Every contact blade in a breaker, 8 thick, needs a spring seat and stop rod on its front edge, where it has an M4 thread 11 deep; there are 12 blades, so 7,200 rods a year. Measured forward from that edge with the contacts open, a coil spring, 16.5 outside and 10.1 inside, pushes against a bar that lies between 24.5 and 36.5, the rod passes through a slot 6.6 wide in the bar, and an adjustable M6 stop nut stands from 36.5 to 55.5, threaded over its last 9, with a lock nut 3.2 thick after it. The spring presses the blade with 710 N when shut; open, the nut rests on the bar and the rod holds about 380 N in tension.

A thin rod with one wide collar would waste most of the bar if it were turned. At 7,200 a year I cold-head it from C10C wire and roll the threads, then zinc-plate it.

The collar is 17 across and 2 thick, so the whole spring sits on it and its thrust goes straight into the blade's edge. The M4 foot, 9 long, then only has to pull the blade along as the contacts open. Its thread can't be rolled right up to the collar: on a plain foot the last 1 to 2 would stay about 3.5 across, where the blade's thread has a core of 3.3, and the collar wouldn't seat. So the foot has an undercut 2.9 across and 2 long under the collar, turned before the thread is rolled, which leaves 7 of thread. A pilot of 9.5 rises 3 above the collar and centres the spring with 0.3 of room all round.

The shank is 6, which passes the slot with 0.6 to spare. In tension it sees 380 N over 20 mm², or 19 MPa.

It stands 61 from the blade, 2.3 past the lock nut. The M6 thread covers the last 18, starting 3.5 short of the nut's own thread, so the nut can be set either way. A slot 1 wide and 2 deep in the end takes a screwdriver.

CAD program (build123d, mm):

```python
"""Wipe stud. Its collar seats a contact spring on a main blade."""

from build123d import *

O = (0, 0)
WIPE_D = 6
WIPE_LONG = 61
WIPE_SLOT = (1, 2)
COLLAR_D = 17
COLLAR_T = 2
PILOT_D = 9.5
PILOT_TOP = 5
WIPE_FOOT = 9
FOOT_RELIEF = (2.9, 2)  # across and long; the thread can't be rolled right up to the collar


def outline(*corners):
    """A polygon; a third number rounds that corner."""
    points = [c[:2] for c in corners]
    area = sum(a[0] * b[1] - a[1] * b[0] for a, b in zip(points, points[1:] + points[:1]))
    with BuildSketch() as sketch:
        Polygon(*(points if area > 0 else points[::-1]), align=None)
        for x, y, *radius in corners:
            if radius and radius[0]:
                fillet(sketch.vertices().sort_by_distance((x, y, 0))[0], radius[0])
    return sketch.sketch


def patch(x0, x1, y0, y1, radius=0):
    return outline((x0, y0, radius), (x1, y0, radius), (x1, y1, radius), (x0, y1, radius))


def centred(wide, high, radius=0, y=0):
    return patch(-wide / 2, wide / 2, y - high / 2, y + high / 2, radius)


def discs(d, *centres):
    with BuildSketch() as sketch:
        with Locations(*(centres or [O])):
            Circle(d / 2)
    return sketch.sketch


def tapered(sketch, high, angle):
    with BuildPart() as p:
        extrude(sketch, high)
        draft(p.faces().filter_by(Plane.XY, reverse=True), Plane.XY, angle if high > 0 else -angle)
    return p.part


def pad(sketch, start, end, plane=Plane.XY, draft=0, mode=Mode.ADD):
    """Extrudes a sketch between two heights over a plane. Draft narrows it on its way; a negative one widens it."""
    if draft:
        add(plane.offset(start) * tapered(sketch, end - start, draft), mode=mode)
    else:
        extrude(plane.offset(start) * sketch, end - start, mode=mode)


def pocket(sketch, start, end, plane=Plane.XY, draft=0):
    pad(sketch, start, end, plane, draft, Mode.SUBTRACT)


def turned(*corners, mode=Mode.ADD):
    """Revolves a profile of (radius, height) about z."""
    revolve(Plane.XZ * outline(*corners), Axis.Z, mode=mode)


wide, deep = WIPE_SLOT
root, relief = FOOT_RELIEF
with BuildPart() as p:
    turned(O, (COLLAR_D / 2, 0), (COLLAR_D / 2, COLLAR_T), (PILOT_D / 2, COLLAR_T), (PILOT_D / 2, PILOT_TOP), (0, PILOT_TOP))
    pad(discs(WIPE_D), 0, WIPE_LONG)
    pad(discs(root), -relief, 0)
    pad(discs(4), -WIPE_FOOT, -relief)
    pocket(centred(2 * WIPE_D, wide), WIPE_LONG - deep, WIPE_LONG)

result = p.part
```
